Behind its plastic cover a driverless stacker is open above the body, and this panel must close that gap. It stands on the top edge of a 12 mm steel wall, 1,150 mm above the floor, and its front face lies 69 mm ahead of that wall's rear face. There the cover is 466 mm to each side and 1,388 mm high inside, with shoulders bevelled about 58 mm across and 40 mm down. The cover hangs from two M6 studs, 360 mm either side of the centre line and 1,360 mm up. Two emergency stop buttons for 22 mm holes, 385 mm out and 1,230 mm up, may be struck with 150 N. The plan is for 200 a year.

The panel has to stand on one edge and still resist a fist on a button. I fold it from 3 mm mild steel as an angle: a flange 890 mm wide lies back over the wall's top edge, and the upright face rises from its front.

A blow of 150 N acts 77 mm above the fold. Spread over 150 mm of width, that is about 51 MPa, well below the steel's yield point of 235 MPa. The fold bears it alone: the cover's lower pegs slide forward in their holes, so its studs don't hold the top against the blow.

Above the fold the face widens to 932 mm and follows the cover's inside. Its upper corners are cut 66 mm across and 48 mm down, a little more than the bevel, and rounded, so that it doesn't press on the plastic.

Four M6 screws go down into the wall's edge. The stud holes are 8 mm for M6, which lets the cover find its place before the nuts are tightened. The button holes are 22.5 mm. All holes are laser-cut before the single fold.

The part in CadQuery (millimetres):

```python
"""Rear panel.

x runs forward from the cover's rear edge, so that the wall's rear face lies at x = -70; y runs to the left from the centre line, z up from the floor.
"""

import math
import cadquery as cq

SIDES = (-1, 1)  # right, left
CLEAR = {3: 3.4, 4: 4.5, 5: 5.5, 6: 6.6, 8: 9, 10: 11, 12: 13.5, 16: 17.5}  # ISO 273, medium


def cos(degrees):
    return math.cos(math.radians(degrees))


MAST_X = -130
MAST_DEEP = 120
MAST_FRONT = MAST_X + MAST_DEEP / 2
BODY_HALF = 445
BODY_TOP = 1150
BULKHEAD_T = 12
REAR_PANEL_T, REAR_PANEL_X = 3, -1
REAR_STOP_Y = 385
REAR_STOP_Z = 1230
COVER_HALF = 470
COVER_TOP = 1385
COVER_WALL = 3.9
COVER_DRAFT = 2.5
CREASE_X = 152
FACET_WIDE = 58
FACET_DEEP = 40
BRACKET_HOLE = 28
BUTTON_HOLE = 22.5
REAR_STOPS = [(side * REAR_STOP_Y, REAR_STOP_Z) for side in SIDES]


def cover_inside(x):
    """Half the width and the height of the room inside the cover."""
    lean, wall = math.tan(math.radians(COVER_DRAFT)), COVER_WALL / cos(COVER_DRAFT)
    return COVER_HALF - wall - x * lean, COVER_TOP - wall + (CREASE_X - x) * lean


REAR_PANEL_SCREWS = [(MAST_FRONT + BULKHEAD_T / 2, y) for y in (-400, -180, 180, 400)]
COVER_NUTS = [(side * 360, cover_inside(REAR_PANEL_X)[1] - BRACKET_HOLE) for side in SIDES]

half, top = cover_inside(0)
fold = BODY_TOP + 3 * REAR_PANEL_T
rim = [(half, fold + 10), (half, top - FACET_DEEP - 8), (half - FACET_WIDE - 8, top)]

# the folded sheet: inner bend radius REAR_PANEL_T, outer twice that
inner_x, inner_z = REAR_PANEL_X - REAR_PANEL_T, BODY_TOP + REAR_PANEL_T
bend_x, bend_z = REAR_PANEL_X - 2 * REAR_PANEL_T, BODY_TOP + 2 * REAR_PANEL_T
flange = (
    cq.Workplane("XZ", origin=(0, BODY_HALF, 0))
    .moveTo(MAST_FRONT, BODY_TOP)
    .lineTo(bend_x, BODY_TOP)
    .tangentArcPoint((REAR_PANEL_X, bend_z), relative=False)
    .lineTo(REAR_PANEL_X, fold + 10)
    .lineTo(inner_x, fold + 10)
    .lineTo(inner_x, bend_z)
    .tangentArcPoint((bend_x, inner_z), relative=False)
    .lineTo(MAST_FRONT, inner_z)
    .close()
    .extrude(2 * BODY_HALF)
)

wall = (
    cq.Workplane("YZ", origin=(REAR_PANEL_X, 0, 0))
    .polyline(rim + [(-y, z) for y, z in rim[::-1]])
    .close()
    .extrude(-REAR_PANEL_T)
    .edges("|X and (not <Z)")
    .fillet(30)
)

screw_holes = (
    cq.Workplane("XY", origin=(0, 0, BODY_TOP + REAR_PANEL_T))
    .pushPoints(REAR_PANEL_SCREWS)
    .circle(CLEAR[6] / 2)
    .extrude(-5)
)
nut_holes = cq.Workplane("YZ").pushPoints(COVER_NUTS).circle(8 / 2).extrude(-5)
stop_holes = cq.Workplane("YZ").pushPoints(REAR_STOPS).circle(BUTTON_HOLE / 2).extrude(-5)

result = flange.union(wall).cut(screw_holes).cut(nut_holes).cut(stop_holes)
```
